- Job: closes the top of a welded box, 760 high, that carries 23 kN m of twist, and is the shelf for its services.
- Datum: middle of the front edge; u along, v to the rear.
- Front plate at v 0, rear plate at v 480. End ribs finish at u ±2030; the press window is 4100 wide.
- M8 screws, air tank: u ±800, v 355.
- M8, grease pump: u −1260 and −1040, v 360. Valves: u 1040 and 1260, v 360.
- M8, two junction boxes: u ±1780, v 40 and 260.
- M8, earth: u −1850, v 320.
- M5, two energy chains: u ±1440, v 115 and 185; u ±130, v 150.
- The heaviest unit is 32 kg. Little room to reach below once the box is shut.
- 24 a year, indoors, oil mist.

Twist hardly loads this plate. The box encloses about 0.37 m², so the shear is 23 kN m / (2 × 0.37 m² × 20 mm) = 1.6 MPa. What counts is that the top is closed and that screws hold in it.

It is a plain rectangle of S355, 4060 x 480 x 20, laser cut and welded in. It ends flush with the end ribs and leaves 20 a side in the press window.

At 20 thick, every M8 has 2.5 diameters of thread in the plate itself. All eleven M8 and six M5 holes are tapped through, so nobody has to hold a nut inside the box. They are drilled in a jig, because laser-cut holes this small in thick plate make poor thread bores. The edges are broken by 0.3 before painting.

CAD program (CadQuery, mm):

```python
"""Housing deck. The origin is the middle of its underside: x is the brief's u, and y is its v less 240.
The places of the units and chains below are given as (-v, u)."""

import cadquery as cq

OPEN_Y = 1750
CLOSED_Y = 700
MEDIUM = 20
EDGE_BREAK = 0.3  # on the cut edges of sheets and plates that are too large to tumble, and on sawn ends that a hand meets
BOX_L, BOX_D = 4060, 500
CHAIN_RUN = 400
CHAIN_LEAD, CHAIN_TAIL, CHAIN_PAD, CHAIN_HOLES = 80, 220, 30, 70
CLAMP_CHAIN_X = -150
TANK_PLACE, TANK_FEET, LUBE_PLACE, JUNCTION_Y, UNIT_HOLES = (-355, 0), 1600, (-360, -1150), 1780, 220
VALVE_PLACE = (-360, 1150)
EARTH_PLACE = (-320, -1850)


def row(count, pitch, middle=0):
    return [middle + (k - (count - 1) / 2) * pitch for k in range(count)]


def chain_holes(travel):
    return [(20, y) for y in row(2, CHAIN_HOLES)] + [(CHAIN_LEAD + travel + CHAIN_TAIL - 20, 0)]


def clamp_chain_point(side, x, y):
    """A point of a clamp chain, from its fixed end on the housing; its bow points to the middle."""
    return (CLAMP_CHAIN_X + side * y, side * (OPEN_Y - CHAIN_RUN + CHAIN_PAD + CHAIN_LEAD - x))


def local(x, y):
    return (y, (MEDIUM - BOX_D) / 2 - x)


DECK_UNITS = [(TANK_PLACE[0], y) for y in row(2, TANK_FEET, TANK_PLACE[1])] + [(x, y) for x, middle in (LUBE_PLACE, VALVE_PLACE) for y in row(2, UNIT_HOLES, middle)]
DECK_UNITS += [(x, s * JUNCTION_Y) for s in (-1, 1) for x in row(2, UNIT_HOLES, CLAMP_CHAIN_X)]

chains = [clamp_chain_point(s, x, y) for s in (-1, 1) for x, y in chain_holes(OPEN_Y - CLOSED_Y)]

result = (
    cq.Workplane("XY")
    .box(BOX_L, BOX_D - MEDIUM, MEDIUM, centered=(True, True, False))
    .faces("|Z")
    .edges()
    .chamfer(EDGE_BREAK)
    .faces(">Z")
    .workplane(origin=(0, 0, 0))
    .pushPoints([local(*p) for p in chains])
    .hole(5)
    .faces(">Z")
    .workplane(origin=(0, 0, 0))
    .pushPoints([local(*p) for p in (*DECK_UNITS, EARTH_PLACE)])
    .hole(8)
)
```
